This rib keeps the shape of an uncrewed aircraft's outer wing panel, 163 mm from its root. It carries its own strip of lift, about 50 N at 3.8 g, and the outer end of the rear joiner, a carbon tube 12 x 10 that comes from the wing's centre in the 14 mm sleeve and ends at this rib. The main joiner, 35 x 32, runs on in the 37 mm sleeve to the next rib, 323 mm from the root. Foam is poured round it later and must flow past.

Positions are aft of the wing's nose at this rib, on the skin's outer face / above the chord line, in mm:
- Skins 0.5 thick; outer face above: 37 at 78, 41 at 157, 26 at 275, 1.6 at 392; below: 11 at 23, 12 at 102, 1.6 at 392.
- Spar: a 3 mm web centred on 110 with a 3 mm doubler ahead of it, both slotted from above to mid height; strips 12 x 2 lie against both skins there.
- Sleeve 37 across at 136 / 15, sleeve 14 across at 249 / 11.
- Torque tube 25 across at 67 / 9.
- Two 12 mm lead passages at 183 / 11 and 211 / 12.

Need: 200 a year.

The strip of lift is only 50 N, but the rear joiner adds to it. The panel's lift, about 430 N at 770 mm, bends its root with 330 N m; by stiffness and length the rear joiner takes 4.5% of that, 15 N m, or about 90 N at this rib. The thinnest strip of the rib, 6 mm under the large sleeve, then sees about 12 MPa, so 3 mm plywood is enough. Laser cutting gives the outline and all openings in one pass, and they then locate the tubes while the glue sets.

The web is open from above, so the rib is slotted from mid height down and the two halves interlock. The slot is about 6.4 mm wide: web and doubler together, some play, and an allowance for the spar's slight sweep. Shallow notches of 12.6 mm let the strips pass against the skins without a break.

Tube holes have 0.2 mm of play for the sleeves and 0.5 mm for the torque tube, which crosses at a small angle. The lead passages get 13 mm holes.

Two lightening holes, 21 mm at the nose and 16 mm near the tail, let the foam through. The middle has little room left between sleeves and leads.

CAD program (OpenSCAD, mm):

```openscad
// Wing rib A.

$fn = 96;

WING_WALL = 0.5;
FOAM_WAY_D = 12;
PRINT_WALL = 1.2;
PLY_THIN = 1.5;
PLY = 3;
PLY_THICK = 6;
BOND = 0.15;          // glue line
PLAY = 0.2;           // in slots and round tabs
WING_UPPER = [[0.002, 0.045], [0.14, 0.125], 0.40, 0.70, 0.21];
WING_LOWER = [[0.001, 0.02], [0.035, 0.035], 0.12, 0.26, 0.035];
EDGE_SHARE = 0.004;   // half the trailing edge
CHORD = 410;
TIP_CHORD = 226;
WING_SWEEP = 89;
PANEL_SPAN = 1707;
SPAR_SHARE = 0.28;
OUTER_CAP = [12, 2];
MAIN_TUBE_AT = [-145, 15];
MAIN_SLEEVE_D = 37;
REAR_TUBE_AT = [-258, 11];
REAR_SLEEVE_D = 14;
TORQUE_TUBE_D = 25;
TORQUE_TUBE_L = 1400;
TORQUE_SHARE = 0.17;
LOOM_Y = -206;
LOOM_Z = 13;
DSUB_BACK = 12;
WING_RIB_X = 163;
HINGE_DEPTH = 3.5;
SERVO_L = 40.3;
SERVO_SHAFT = 10.1;
SERVO_MID = SERVO_L / 2 - SERVO_SHAFT;
LINK_L = 80;
COVER_AT = [-21, LINK_L + SERVO_MID];
FRAME_D = 100;
SERVO_PLUG = [28, 8, 4];
SERVO_PLUG_Y = 41;
WEB_DOUBLER_Y = PLY + 0.1;
AILERON_SHARE = 0.758;        // of the chord, at the hinge
AILERON_START = 705;          // its inner end
AILERON_END = 1731;           // its outer end at the hinge
AILERON_LINK = 900;           // where its horn stands
NOSE_STEPS = 200;

function unit(v) = v / norm(v);

// The last two handles of a Bezier curve at t: they span its tangent.
function last_leg(handles, t) =
    len(handles) == 2 ? handles
    : last_leg([for (i = [1 : len(handles) - 1])
                   handles[i - 1] + t * (handles[i] - handles[i - 1])], t);

// A flank's curved nose at t from 0 to 1, as [distance aft, height].
function flank_point(flank, chord, t, inset = 0) =
    let (leg = last_leg([[0, 0], flank[0], flank[1],
                         for (s = [flank[2], flank[3]]) [s, EDGE_SHARE + flank[4] * (1 - s)]], t),
         along = unit(leg[1] - leg[0]))
    chord * (leg[0] + t * (leg[1] - leg[0])) + inset * [along.y, -along.x];

function flank_t(flank, chord, aft, inset, low = 0, high = 1, n = 32) =
    let (t = (low + high) / 2)
    n == 0 ? low
    : flank_point(flank, chord, t, inset).x < aft
        ? flank_t(flank, chord, aft, inset, t, high, n - 1)
        : flank_t(flank, chord, aft, inset, low, t, n - 1);

function flank_height(flank, chord, aft, inset = 0) =
    let (end = flank_point(flank, chord, 1, inset))
    aft >= end.x ? end.y - flank[4] * (aft - end.x)
    : flank_point(flank, chord, flank_t(flank, chord, aft, inset), inset).y;

// The wing panel in its own frame: X along the span, Y forward, side 1 toward +Z.
function panel_chord(x) = CHORD + (TIP_CHORD - CHORD) * x / PANEL_SPAN;
function panel_y(x, share = 0) = -WING_SWEEP * x / PANEL_SPAN - share * panel_chord(x);
function panel_flank(side) = side > 0 ? WING_UPPER : WING_LOWER;
function panel_z(side, x, y) =
    side * flank_height(panel_flank(side), panel_chord(x), panel_y(x) - y);
function panel_mid(x, y) = (panel_z(1, x, y) + panel_z(-1, x, y)) / 2;

// Midway between the skins.
function inside(x, share) =
    let (y = panel_y(x, share)) [x, y, panel_mid(x, y)];

function skin_point(side, x, y) = [x, y, panel_z(side, x, y)];

// A place on the skin, as [position, normal pointing out].
function on_skin(side, x, y, inset = 0) =
    let (normal = unit(side * cross(skin_point(side, x + 1, y) - skin_point(side, x - 1, y),
                                    skin_point(side, x, y + 1) - skin_point(side, x, y - 1))))
    [skin_point(side, x, y) - inset * normal, normal];

// The aileron is hinged just under the upper skin and driven from the lower one.
function axis_point(x) = on_skin(1, x, panel_y(x, AILERON_SHARE), HINGE_DEPTH)[0];

// Where the loom comes into the aileron servo's well, under the hinge line.
function servo_entry() =
    let (axis = unit(axis_point(AILERON_END) - axis_point(AILERON_START)),
         under = on_skin(-1, AILERON_LINK, panel_y(AILERON_LINK, 0.9)),
         lean = under[1] * axis,
         z = unit(axis * lean - under[1]),
         x = unit(axis - z * (axis * z)),
         y = cross(z, x),
         cover = axis_point(AILERON_LINK) + COVER_AT.x * x + COVER_AT.y * y,
         depth = (cover - under[0]) * under[1],
         face = depth + WING_WALL + 0.1 + abs(lean) * FRAME_D / 2 - PRINT_WALL)
    cover - (SERVO_PLUG[0] - 2) * x + SERVO_PLUG_Y * y + (face + 9) * z;

// The y and z of a straight path at x.
function crossing(path, x) =
    let (a = path[0], b = path[1], p = a + (b - a) * ((x - a.x) / (b.x - a.x)))
    [p.y, p.z];

function spar_y(x) = panel_y(x, SPAR_SHARE);

// For a plate that crosses the swept main spar.
function slot_width(t) =
    let (lean = spar_y(0) - spar_y(1))
    t * norm([1, lean]) + PLY * lean + PLAY;

DSUB_REAR = [PLY_THICK + PLY_THIN + DSUB_BACK, LOOM_Y, LOOM_Z];
WING_WAYS = [[DSUB_REAR + [0, 7, 0], servo_entry()],
             [DSUB_REAR - [0, 7, 0], inside(AILERON_LINK, 0.66)]];
TORQUE_AXIS = [inside(1, TORQUE_SHARE) - [0, 0, 3],
               inside(TORQUE_TUBE_L, TORQUE_SHARE)];   // at the root it passes under a latch

// A whole section, X forward, cut square where it gets too thin.
module outline(chord, inset) {
    thin = max((2 * inset + 2 - 2 * EDGE_SHARE * chord) / (WING_UPPER[4] + WING_LOWER[4]), 4);
    end = chord - thin;
    upper = [for (k = [1 : NOSE_STEPS]) flank_point(WING_UPPER, chord, k / NOSE_STEPS, inset)];
    lower = [for (k = [NOSE_STEPS : -1 : 1]) flank_point(WING_LOWER, chord, k / NOSE_STEPS, inset)];
    polygon([
        [-inset, 0],
        for (p = upper) [-p.x, p.y],
        [-end, flank_height(WING_UPPER, chord, end, inset)],
        [-end, -flank_height(WING_LOWER, chord, end, inset)],
        for (p = lower) [-p.x, -p.y]
    ]);
}

// A rib, X forward and Y up, with the nose of the skin's outer face at the origin;
// its own nose lies a skin and a glue line behind.
// holes: [[y, z], d] in the panel; web: [y, thickness] of the spar that crosses it.
module rib(x, t, holes, web, cap) {
    lead = panel_y(x + t / 2);
    chord = lead - max(panel_y(x - t / 2, 1), panel_y(x + t / 2, 1));
    linear_extrude(height = t, center = true)
        difference() {
            outline(chord, WING_WALL + BOND);

            for (hole = holes)
                translate([hole[0][0] - lead, hole[0][1]])
                    circle(d = hole[1]);

            width = slot_width(web[1]);
            translate([web[0] - lead - width / 2, panel_mid(x, web[0]) - 60])
                square([width, 60]);

            for (side = [1, -1]) {
                seat = on_skin(side, x, spar_y(x), WING_WALL + BOND);
                normal = seat[1];
                translate([seat[0].y - lead, seat[0].z])
                    rotate(atan2(-normal.y, normal.z))
                        square([cap[0] + 3 * PLAY, 2 * cap[1] + PLAY], center = true);
            }
        }
}

MAIN_HOLE = [MAIN_TUBE_AT, MAIN_SLEEVE_D + PLAY];
REAR_HOLE = [REAR_TUBE_AT, REAR_SLEEVE_D + PLAY];

// Lightening holes, which the foam passes too.
function light_hole(x, share) =
    let (y = panel_y(x, share))
    [[y, panel_mid(x, y)], round(0.58 * (panel_z(1, x, y) - panel_z(-1, x, y)))];

rib(WING_RIB_X, PLY,
    [
        light_hole(WING_RIB_X, 0.07),
        light_hole(WING_RIB_X, 0.75),
        [crossing(TORQUE_AXIS, WING_RIB_X), TORQUE_TUBE_D + 2.5 * PLAY],
        for (path = WING_WAYS) [crossing(path, WING_RIB_X), FOAM_WAY_D + 1],
        REAR_HOLE,
        MAIN_HOLE
    ],
    [spar_y(WING_RIB_X) + WEB_DOUBLER_Y / 2, PLY + WEB_DOUBLER_Y],
    OUTER_CAP);
```
